- Purpose: hide the gap between a robot's two crossed wrist joints and keep fingers out. It bears no load. 80 a year.
- Datum: the upper wrist axis (x); z points up the arm.
- It is fixed to a steel bracket foot, 4 mm thick, from z −26.5 to −30.5. The foot's outline runs from x −26 to 16.5 and is up to 33 mm wide. A second bracket's foot is screwed against its lower face, and nothing may get between them.
- That second foot reaches a radius of 30 mm, down to z −34.5.
- Upper actuator, fixed relative to this part: 50 mm diameter, 42 mm long, along x, with 1 mm chamfers on its edges. It swings the wrist with up to 23 N m.
- The forearm's bracket swings ±40° about x. Its cheek is 30 mm wide and lies from x 21 to 26. The forearm's round cover swings with it; the cover's lower edge, 70 mm inside and 74 mm outside, is at z 11 when the wrist is straight.
- Screws in the brackets' cheeks, within 15 mm of the axis, must stay reachable along x.

The cuff is a ring with a web across it, printed in PA12 in its final black. The web is 3.5 mm thick and has a cut-out of the bracket foot's shape with 0.2 mm of play a side, so it is bonded round the foot and needs no screws. It ends 0.5 mm above the foot's lower face and so cannot hold the two brackets apart.

The ring's inside just passes the actuator's corners, and below the web it is 61 mm wide, half a millimetre a side over the second foot. A print is true to about 0.3 mm: with 0.05 mm of play a side the cut-out could come out 0.2 mm narrower than the foot, and with an inside of 64.2 mm the rim a shade too small for the actuator. So the play is 0.2 mm a side and the rim's inside 64.8 mm. The tightest print then still leaves 0.1 mm across the foot and 0.6 mm across the actuator's corners.

The swinging bracket sets the top edge. At 40° the cheek's edge reaches a radius of 31.6 mm at z −2, where the ring's inside is 32.4. At z 0 it would reach 32.5 and strike. So the rim stops at z −2.

A 30 mm round cut along the x axis leaves a notch on each side, through which a driver reaches the cheek screws. The outside swells slightly, to 67.6 mm at the rim. At 40° it clears the inside of the forearm's cover by 0.6 mm.

Above the rim the printed ring alone does not keep fingers out: the gap to the forearm's cover is 13 mm with the wrist straight and 36 mm at full swing, and as it closes, the cover's edge shears past the rim with up to 620 N (23 N m at 37 mm). So a sleeve of 2 mm neoprene, lined with nylon, covers this gap. It is bonded round the cuff's lowest 10 mm and reaches 70 mm up from there, so that at full swing some 12 mm of it still lie on the cover (70 − 21.5 − 36). It widens from 65 mm inside at the cuff to 82 mm at the top and lies loose on the cover, so that the forearm can turn in it and it can be turned down over the hand to reach the screws. It stops a finger that strays in, but one pressed hard into the gap can still be pinched through the neoprene. The designer of the forearm's cover is therefore asked for a pinch warning, 25 mm high, on the front and the rear half, 70 mm above the lower edge, where the sleeve never hides it. The sleeve is a piece of its own and is not in the model below.

The part in CadQuery (millimetres):

```python
"""Cuff. The black cuff. Its web is bonded round the foot of the upper bracket, and stays out of the joint between the two brackets."""

import cadquery as cq

BOND = 0.2  # play of the bonded cut-out, on each side; a print is true to about 0.3


def profile(*corners):
    """Half section of a turned piece through corners (diameter, z) or (diameter, z, chamfer)."""
    spots, points = [cq.Vector(c[0] / 2, c[1]) for c in corners], []
    for k, (corner, spot) in enumerate(zip(corners, spots)):
        beside = (spots[k - 1], spots[(k + 1) % len(spots)])
        points += [spot + (other - spot).normalized() * corner[2] for other in beside] if len(corner) > 2 else [spot]
    return cq.Workplane("XZ").polyline([(p.x, p.y) for p in points]).close()


FAR = 900  # beyond any piece

# Wrist actuator
SERVO_LENGTH = 42
SERVO_CHEEK = 5
SERVO_HALF = 15
SERVO_FOOT = 4
SERVO_GAP = 26.5
BRACKET_H = SERVO_GAP + SERVO_FOOT


def bracket_foot(grow=0):
    x0, x1, neck, half = SERVO_LENGTH / 2 + grow, SERVO_LENGTH / 2 + SERVO_CHEEK + grow, SERVO_HALF + grow, 16.5 + grow
    return about_x((x1, neck), (x0, neck), (15 + grow, half), (-half, half))


def about_x(*corners):
    """The corners of one side, then their mirror images about X."""
    return [*corners, *((x, -y) for x, y in corners[::-1])]


# The neoprene sleeve, which is bonded round the lowest 10 mm, is not drawn
z0, z1 = -SERVO_GAP, 0.5 - BRACKET_H
cuff = profile(
    (64.8, -2), (67.6, -2, 0.6), (66.8, -12), (64.6, -BRACKET_H - 3, 1), (61, -BRACKET_H - 3),
    (61, z1), (0, z1), (0, z0), (61, z0), (63.2, -12),
).revolve(360, (0, 0, 0), (0, 1, 0))

foot = cq.Workplane("XY").polyline([(-x, y) for x, y in bracket_foot(BOND)]).close().extrude(-BRACKET_H)
driver = cq.Workplane("YZ").circle(30 / 2).extrude(FAR / 2, both=True)  # the driver reaches the brackets' screws here

result = cuff.cut(foot).cut(driver)
```
